Under each wing of a vertical-take-off drone a boom carries two lift rotors, two legs and half the tail; this is its backbone. Stations run aft from the drone's nose. Clamps with 55.3 mm bores, each located by a 4 mm pin from the side, sit at 146, 214, 420, 530, 580, 1,005, 1,102, 1,262, 1,325, 1,550, 1,600, 1,710, 1,841 and 1,909 mm. The wing holds the boom at 1,005 and 1,325 mm. Rotors at 180 and 1,875 mm each pull up with as much as 800 N. The tail's coupling, turned to suit the bore, enters from behind as far as 1,964 mm, with its flange at 2,086 mm, and is locked by an M6 screw from below at 1,990 mm. An M4 screw from below at 1,941 mm holds a connector inside. Tail leads, with their plug, enter from above at 1,410 mm through 22 mm. 120 a year.

The front rotor governs: 800 N at 825 mm ahead of the wing's grip is 660 N·m. The clamps fix the outside at 55 mm, and a 2 mm wall gives 4,260 mm³, so the tube sees 155 MPa. 7075-T6 leaves a threefold margin to yield for landings and tail loads.

The lead hole is the one large cut. At 1,410 mm the rear rotor's moment is down to 372 N·m. On the section left beside the 22 mm hole that is about 130 MPa, before the local peak at its edge.

The 14 pin holes, 4.05 mm each, lie on the side at mid-height, where bending is near zero. The two screw holes below, 6.6 and 4.5 mm, lie behind the rear rotor. The tube runs from 130 to 2,086 mm. Drawn tube needs only sawing and drilling; one jig sets all 17 holes, so the clamps line up.

The model, in CadQuery:

```python
"""Boom tube. z runs aft from the drone's nose, x up and y to the left."""

import math
import cadquery as cq

DOWEL_HOLE = 4.05
CLEAR = {3: 3.4, 4: 4.5, 5: 5.5, 6: 6.6}  # clearance holes
PLUG_X = 1182
BOOM_END = 2086
BOOM_TUBE, BOOM_CABLE_X, BOOM_CABLE_D = (55, 2, 130, BOOM_END), 1410, 22
MOTOR_X = (180, 1875)
LEG_X = (555, 1575)
ESC_X = (500, 1630)
LEG_HOLE_X = 25
ESC_HOLE_X = 80
PYLON_BOLT_X = (1005, 1325)
BOOM_SOCKET_HOLE_X = 80
CLAMP_X = sorted({*PYLON_BOLT_X, *(x + k * reach for places, reach in ((LEG_X, LEG_HOLE_X), (ESC_X, ESC_HOLE_X), ([PLUG_X], BOOM_SOCKET_HOLE_X)) for x in places for k in (-1, 1))})
POST_X = 34
TAIL_LOCK_X = 1990
TAIL_SOCKET_SCREW_X = 1941
TAIL_LOCK = 6
SIDES = (-1, 1)


def sin(degrees):
    return math.sin(math.radians(degrees))


def cos(degrees):
    return math.cos(math.radians(degrees))


def tube(diameter, wall, start, end, holes=()):
    """Along z, from start to end. holes: z, diameter, and the angle from x."""
    piece = (
        cq.Workplane("XY", origin=(0, 0, start))
        .circle(diameter / 2)
        .circle(diameter / 2 - wall)
        .extrude(end - start)
    )
    for z, bore, angle in holes:
        plane = cq.Plane(origin=(0, 0, z), xDir=(0, 0, 1), normal=(cos(angle), sin(angle), 0))
        piece = piece.cut(cq.Workplane(plane).circle(bore / 2).extrude(diameter))
    return piece


POSTS_X = [x + k * POST_X for x in MOTOR_X for k in SIDES]
BOOM_HOLES = [(TAIL_LOCK_X, CLEAR[TAIL_LOCK], 180), (TAIL_SOCKET_SCREW_X, CLEAR[4], 180), (BOOM_CABLE_X, BOOM_CABLE_D, 0), *((x, DOWEL_HOLE, 90) for x in CLAMP_X + POSTS_X)]

result = tube(*BOOM_TUBE, BOOM_HOLES)
```
